A rubber lip seal needs a stiff carrier that stays fixed in a bearing's outer ring. Heights are measured outwards from the ball plane.

- Outer ring: a 46.5 mm mouth from its face at 8.5 down to 6.8. A 45 degree flank then opens to 47.5 at 6.3, and a ledge lies at 5.4 with a 44 mm bore inside it.
- The lip rubs on a 34 mm shaft ring and needs room to flex. The rubber is bonded on, up to 43 mm across, and the mould must centre the carrier outside that.
- A turning shield, 45.6 across, reaches down to 7.4.
- Grease at 0.4 bar pushes outwards on the area between 34 and 44 mm, so with 25 N.
- Fitted once, after the balls, and never removed. Make 100,000 a year.

It has to pass a 46.5 mm mouth and then hold behind it, so I make a part that changes shape once in place. It is blanked, cupped and pierced from 0.4 mm DC01, then phosphated and coated with a bonding agent so that the rubber bonds.

As pressed it is a shallow cup, 46.4 across. On the ledge, its rim is flared by 45 degrees to 47.4 mm. The rim's end then wedges under the groove's flank, about 0.4 mm a side, and presses the flat against the ledge. The rim is 1.5 mm long unrolled. That is enough to reach the flank, and it ends near 6.65, clear of the shield.

The bore is 38 mm, which leaves 2 mm all round for the rubber to flex. The rim stays bare of rubber, and the mould centres the washer by it.

The part in build123d (millimetres):

```python
"""Seal washer, drawn as fitted, with its rim flared; z is counted outwards from the ledge, 5.4 above the ball plane."""

from math import radians
from build123d import *

MOUTH_D = 46.5
WASHER_OD, WASHER_ID, WASHER_T, WASHER_BEND = MOUTH_D - 0.1, 38, 0.4, 0.4  # a shallow cup that slips into the mouth
RIM_L, RIM_FLARE = 1.5, 45  # its rim, unrolled; once in place it is flared tight under the groove's flank
flare = RIM_FLARE

with BuildPart() as washer:
    with BuildSketch(Plane.XZ):
        with BuildLine():
            out = WASHER_BEND + WASHER_T
            flat = Line((WASHER_ID / 2, 0), (WASHER_OD / 2 - out, 0))
            bend = JernArc(flat @ 1, flat % 1, out, 90 - flare)
            PolarLine(bend @ 1, RIM_L - radians(90 - flare) * (out - WASHER_T / 2), 90 - flare)
            offset(amount=WASHER_T, side=Side.LEFT)
        make_face()
    revolve()

result = washer.part
```
